The right front leg of a dining chair holds up the seat, whose underside is 437 mm above the floor at the leg and falls 3° to the rear. The seat offers a round socket, 22 mm across and 25 mm deep, square to its underside, and a 4 mm locking screw enters the socket from the side, 12 mm up. Two 25 mm round braces are screwed to the leg with 5 mm screws: one from the left at 310 mm above the floor, turned 18° forward, and one from behind at 295 mm, turned 12° inward. Below the leg goes a glide 4 mm thick and 22 mm across. A sitter on the front edge puts 650 N on this leg. For stability the foot should stand further out and forward than the socket.

The foot has to stand outside the socket, so I bend the leg instead of tilting it all. A 32 mm oak rod is steamed and bent 11° to a 600 mm radius in its lower part. The upper part stays straight, where the jig grips it and both braces land.

The foot ends about 42 mm out from the socket. If the tenon alone resisted this, 650 N × 42 mm would give 26 MPa in it, which oak carries even without the braces.

The tenon is 21.95 mm across, for a thin film of glue, and 24.5 mm long, so that the shoulder seats before the tip does. That shoulder, 5 mm wide, takes the weight. A 1 mm chamfer leads the tenon in.

The foot is cut level for the glide and rounded 3 mm against splintering. The brace pilots lie 15 mm apart in height, so the two screws pass each other inside the rod.

CAD program (FreeCAD, mm):

```python
"""Right leg."""

import math
import FreeCAD as App
import Part
from FreeCAD import Vector

SEAT_H, SEAT_T, SEAT_SLOPE = 458, 30, 3
OPENING = [(112, -163), (143, -132)]  # under the panel, the wall beside the leg
LEG_D = 32
FOOT_R = 3
LEG_X, LEG_Y, LEG_SPLAY, LEG_TURN = 159, -166, 0.5, 56
LEG_UPPER, LEG_LOWER, LEG_BEND, LEG_R = 312, 132, 11, 600
POST_D = 34  # 2 thicker than the legs, for the load on the back
POST_KNEE, POST_MIDDLE = (144, 161, 560), 385
POST_LEAN, POST_TURN = (6.5, -6.5), 56
TENON_D = 22
TENON_L = 24.5
TENON_LEAD = 1
GLUE_PLAY = 0.05
ARCH_D = 25
ARCH_R = 135
ARCH_SPLAY = 2
FOOT_COVE = 5
CROSS_ARCH_Z, SIDE_ARCH_Z = 310, 295  # heights of the foot screws
FRONT_ARCH_LEAN = 7
CROSS_ARCH_TURN, SIDE_ARCH_TURN = 18, 14  # the feet sit this far round the legs: front and rear outboard, the sides inboard
CROWN_FLAT = 2
ARCH_SCREW = (5, 45)
HEAD_SINK = 1
GLIDE_SCREW = (4, 25)
LOCK_SCREW, LOCK_SCREW_Z = (4, 40), 12
GLIDE_H = 4


def rot(x, y, z):
    return (
        App.Rotation(Vector(1, 0, 0), x)
        * App.Rotation(Vector(0, 1, 0), y)
        * App.Rotation(Vector(0, 0, 1), z)
    )


def left(v):
    """The same place on the left side of the chair."""
    return Vector(-v.x, v.y, v.z)


def point_at(place, a, b, height):
    """The point where a straight part of a leg or post, from a to b, passes a height."""
    a, b = place.multVec(a), place.multVec(b)
    return a + (b - a) * ((height - a.z) / (b.z - a.z))


def pilot(mouth, outward, grip, d, length):
    """The pilot hole of a screw; outward points to its head, which lies grip above the mouth."""
    return Part.makeCylinder(0.7 * d / 2, length - grip + 0.5, mouth, -outward)


def arch_joint(centre, axis, d, other, turn):
    """The middle of the face between a leg or post and the foot of an arch that goes to another, and the direction toward the arch."""
    toward = axis.cross(other - centre).cross(axis).normalize()
    inward = App.Rotation(axis, turn).multVec(toward)
    return centre + inward * ((d + GLUE_PLAY) / 2), inward


def arch_pilot(joint, other, lean=0):
    """The pilot hole at a joint for the foot of an arch that goes to another joint."""
    a, b = (origin + inward * (ARCH_D / 2 - FOOT_COVE) for origin, inward in (joint, other))
    origin, inward = joint
    normal = App.Rotation(b - a, lean).multVec((b - a).cross(SEAT_UP).normalize())
    upright = normal.cross(inward).normalize()
    rise = App.Rotation(normal, -ARCH_SPLAY).multVec(upright)
    crown = SEAT_UP.cross(normal)

    # the bend of the arch can begin below the screw
    height = CROWN_FLAT - ARCH_D / 2 - SEAT_PLACE.inverse().multVec(a).z
    corner = a + rise * (height / rise.dot(SEAT_UP))
    bend_start = corner - rise * (ARCH_R * math.tan(rise.getAngle(crown) / 2))
    to_bend_centre = (crown - rise * crown.dot(rise)).normalize()

    offset = origin - bend_start
    above = max(offset.dot(rise), 0)
    outside = math.hypot(above, ARCH_R - offset.dot(to_bend_centre)) - ARCH_R
    to_centre_line = math.hypot(outside, offset.dot(normal))
    return pilot(origin, inward, to_centre_line + ARCH_D / 2 - HEAD_SINK, *ARCH_SCREW)


# The leg is built where it stands in the chair
SEAT_PLACE = App.Placement(Vector(0, 0, SEAT_H - SEAT_T), rot(-SEAT_SLOPE, 0, 0))
SOCKET_PLACE = SEAT_PLACE * App.Placement(Vector(LEG_X, LEG_Y, 0), App.Rotation())
LEG_PLACE = SOCKET_PLACE * App.Placement(
    Vector(0, 0, 0), rot(LEG_SPLAY, -LEG_SPLAY, -LEG_TURN) * rot(90, 0, 0)
)
POST_PLACE = App.Placement(Vector(*POST_KNEE), rot(*POST_LEAN, POST_TURN) * rot(90, 0, 0))
SEAT_UP = SEAT_PLACE.Rotation.multVec(Vector(0, 0, 1))
LEG_AXIS = LEG_PLACE.Rotation.multVec(Vector(0, 1, 0))
POST_AXIS = POST_PLACE.Rotation.multVec(Vector(0, 1, 0))

bend = math.radians(LEG_BEND)
tangent = LEG_R * math.tan(bend / 2)
top = Vector(0, 0, 0)
knee = Vector(0, -LEG_UPPER, 0)
end = Vector(LEG_LOWER * math.sin(bend), -LEG_UPPER - LEG_LOWER * math.cos(bend), 0)

bend_low = Vector(tangent * math.sin(bend), -LEG_UPPER - tangent * math.cos(bend), 0)
bend_high = Vector(0, -LEG_UPPER + tangent, 0)
bend_middle = bend_high + Vector(
    LEG_R * (1 - math.cos(bend / 2)), -LEG_R * math.sin(bend / 2), 0
)
path = Part.Wire([
    Part.LineSegment(end, bend_low).toShape(),
    Part.Arc(bend_low, bend_middle, bend_high).toShape(),
    Part.LineSegment(bend_high, Vector(0, TENON_L, 0)).toShape(),
])
profile = Part.Wire([Part.Circle(end, knee - end, LEG_D / 2).toShape()])
leg = path.makePipeShell([profile], True, False)
leg.Placement = LEG_PLACE

foot = point_at(LEG_PLACE, end, knee, GLIDE_H)
below_floor = Part.makeBox(
    4 * LEG_D, 4 * LEG_D, 2 * LEG_D, foot - Vector(2 * LEG_D, 2 * LEG_D, 2 * LEG_D)
)
leg = leg.cut(below_floor)
sole = min(leg.Faces, key=lambda f: f.CenterOfMass.z)
leg = leg.makeFillet(FOOT_R, sole.Edges)

# the shoulder that the seat stands on
above_shoulder = Part.makeBox(
    4 * LEG_D, 4 * LEG_D, 2 * TENON_L, Vector(-2 * LEG_D, -2 * LEG_D, 0)
)
above_shoulder.Placement = SOCKET_PLACE
tenon = Part.makeCylinder((TENON_D - GLUE_PLAY) / 2, TENON_L)
tenon.Placement = SOCKET_PLACE
leg = leg.cut(above_shoulder).fuse(tenon)
tenon_end = max(leg.Faces, key=lambda f: f.CenterOfMass.z)
leg = leg.makeChamfer(TENON_LEAD, tenon_end.Edges)

glide_pilot = pilot(foot, Vector(0, 0, -1), GLIDE_H / 2, *GLIDE_SCREW)

front_brace = point_at(LEG_PLACE, knee, top, CROSS_ARCH_Z)
front_joint = arch_joint(front_brace, LEG_AXIS, LEG_D, left(front_brace), CROSS_ARCH_TURN)
left_joint = arch_joint(left(front_brace), left(LEG_AXIS), LEG_D, front_brace, -CROSS_ARCH_TURN)
front_pilot = arch_pilot(front_joint, left_joint, -FRONT_ARCH_LEAN)

side_brace = point_at(LEG_PLACE, knee, top, SIDE_ARCH_Z)
post_brace = point_at(POST_PLACE, Vector(0, -POST_MIDDLE, 0), top, SIDE_ARCH_Z)
side_joint = arch_joint(side_brace, LEG_AXIS, LEG_D, post_brace, SIDE_ARCH_TURN)
post_joint = arch_joint(post_brace, POST_AXIS, POST_D, side_brace, -SIDE_ARCH_TURN)
side_pilot = arch_pilot(side_joint, post_joint)

(x1, y1), (x2, y2) = OPENING
wall_normal = Vector(y1 - y2, x2 - x1, 0).normalize()
lock_grip = Vector(x1 - LEG_X, y1 - LEG_Y, 0).dot(wall_normal) - TENON_D / 2
lock_mouth = SOCKET_PLACE.multVec(wall_normal * (TENON_D / 2) + Vector(0, 0, LOCK_SCREW_Z))
lock_outward = SOCKET_PLACE.Rotation.multVec(wall_normal)
lock_pilot = pilot(lock_mouth, lock_outward, lock_grip, *LOCK_SCREW)

for hole in (glide_pilot, front_pilot, side_pilot, lock_pilot):
    leg = leg.cut(hole)

# back to the leg's own coordinates
result = leg.Solids[0]
result.Placement = LEG_PLACE.inverse() * result.Placement
Part.show(result)
```
